A robot's user panel, with sockets and a button, must stand by itself in a window of the cover. Two rails carry it from a steel bracket; this is the one on the −y side. Datum: elbow axis, x forward, z up from the frame's underside, in mm.

- Bracket: inner face at y −33, M4 screws at x −27, z 186 and 158, put in from outside.
- Panel underside: level at z 206 up to x 90, then falling 17.8°. M3 screws from above at y −24: one at x 44, two on the slope, 40 and 76 from the bend.
- No access from below once fitted.
- Leads in bundles of 5 mm are tied on at x 6 and 52.
- Load: 50 N down at x 108, when a plug is pushed in.
- 500 a year, dry.

The screws can't be held from below, so every screw hole gets a pressed-in nut. That suits a bent sheet part: 2 mm 5052-H32, laser cut, with the nut holes reamed. It needs no coating in a dry place.

The web stands upright against the bracket and follows the panel's bend. It is 20 mm deep along the level part. Where it narrows in front of the bracket it carries 50 N × 117 mm = 5.9 N m, and 5,900/(2 × 20²/6) = 44 MPa, far below the sheet's yield. Toward the tip it tapers to 8 mm. At the bracket it widens to take both M4 nuts, 28 mm apart.

Two tabs fold inward under the panel, one level and one on the slope. They end 17 mm from the centre and carry the three M3 nuts. Two small slots in the web let cable ties hold the leads against it, just above its lower edge.

The model, in CadQuery:

```python
"""Right rail."""

import math
import cadquery as cq


def both_sides(*points):
    return [(x, side * y) for x, y in points for side in (1, -1)]


CLINCH = {3: (6.3, 1.5, 4.2), 4: (7.9, 2, 5.4)}
BRACKET_T = 3
CHEEK_Y = 34.5
RAIL_T, RAIL_DROP, RAIL_Z, RAIL_TIP = 2, 6, 180, 8  # the user panel's rails: top edge under the roof, lower edge, depth at the tip
RAIL_SCREWS, RAIL_EDGE, RAIL_TAB_Y = [(-27, 186), (-27, 158)], 7, 17  # to the bracket's sides: x, z; metal round a nut; inner edge of the tabs
TIE_X = (6, 52)
TIE_BUNDLE = 5
TIE_SLOT = (4.6, 2.2)
COVER_TOP = 206
PEAK_X, SLOPE = 90, 17.8
USER_HALF = CHEEK_Y - BRACKET_T / 2
USER_SCREWS, USER_FRONT_SCREWS = both_sides((44, 24)), both_sides((40, 24), (76, 24))


def level(z):
    return cq.Plane((0, 0, z), (1, 0, 0), (0, 0, 1))


USER_SLOPE = cq.Plane(
    (PEAK_X, 0, COVER_TOP),
    (math.cos(math.radians(SLOPE)), 0, -math.sin(math.radians(SLOPE))),
    (math.sin(math.radians(SLOPE)), 0, math.cos(math.radians(SLOPE))),
)


def rail_tabs(side):
    """The planes of a rail's two tabs, and the panel's screws in them."""
    return [(plane, [(x, y) for x, y in screws if y * side > 0]) for plane, screws in ((level(COVER_TOP), USER_SCREWS), (USER_SLOPE, USER_FRONT_SCREWS))]


side = -1

(back, _), (_, low) = RAIL_SCREWS
tip = [USER_SLOPE.toWorldCoords((USER_FRONT_SCREWS[-1][0] + RAIL_EDGE, 0, -drop)) for drop in (RAIL_DROP + RAIL_TIP, RAIL_DROP)]
peak = PEAK_X - RAIL_DROP * math.tan(math.radians(SLOPE / 2))

rail = (
    cq.Workplane("XZ", origin=(0, side * USER_HALF, 0))
    .polyline([
        (back - RAIL_EDGE, low - RAIL_EDGE),
        (back + RAIL_EDGE, low - RAIL_EDGE),
        (back + 2.5 * RAIL_EDGE, RAIL_Z),
        (peak, RAIL_Z),
        *[(p.x, p.z) for p in tip],
        (peak, COVER_TOP - RAIL_DROP),
        (back - RAIL_EDGE, COVER_TOP - RAIL_DROP),
    ])
    .close()
    .extrude(side * RAIL_T)
    .edges("|Y")
    .filter(lambda e: e.Center().x < 0)
    .fillet(4)
    .pushPoints([(x, RAIL_Z + TIE_BUNDLE + TIE_SLOT[1] / 2) for x in TIE_X])
    .rect(*TIE_SLOT)
    .cutBlind(side * RAIL_T)
    .pushPoints(RAIL_SCREWS)
    .circle(CLINCH[4][2] / 2)
    .cutBlind(side * RAIL_T)
)

outer, inner = side * USER_HALF, side * (USER_HALF - RAIL_T)
bend = side * (USER_HALF - 2 * RAIL_T)  # where the bend runs out into the flat tab
for plane, screws in rail_tabs(side):
    start, end = screws[0][0] - RAIL_EDGE, screws[-1][0] + RAIL_EDGE
    across = cq.Plane(plane.toWorldCoords((start, 0, 0)), plane.yDir, plane.xDir)
    tab = (
        cq.Workplane(across)
        .moveTo(outer, -RAIL_DROP)
        .lineTo(outer, -2 * RAIL_T)
        .tangentArcPoint((bend, 0), relative=False)
        .lineTo(side * RAIL_TAB_Y, 0)
        .lineTo(side * RAIL_TAB_Y, -RAIL_T)
        .lineTo(bend, -RAIL_T)
        .tangentArcPoint((inner, -2 * RAIL_T), relative=False)
        .lineTo(inner, -RAIL_DROP)
        .close()
        .extrude(end - start)
    )
    holes = cq.Workplane(plane).pushPoints(screws).circle(CLINCH[3][2] / 2).extrude(-RAIL_T)
    rail = rail.union(tab).cut(holes)

result = rail
```
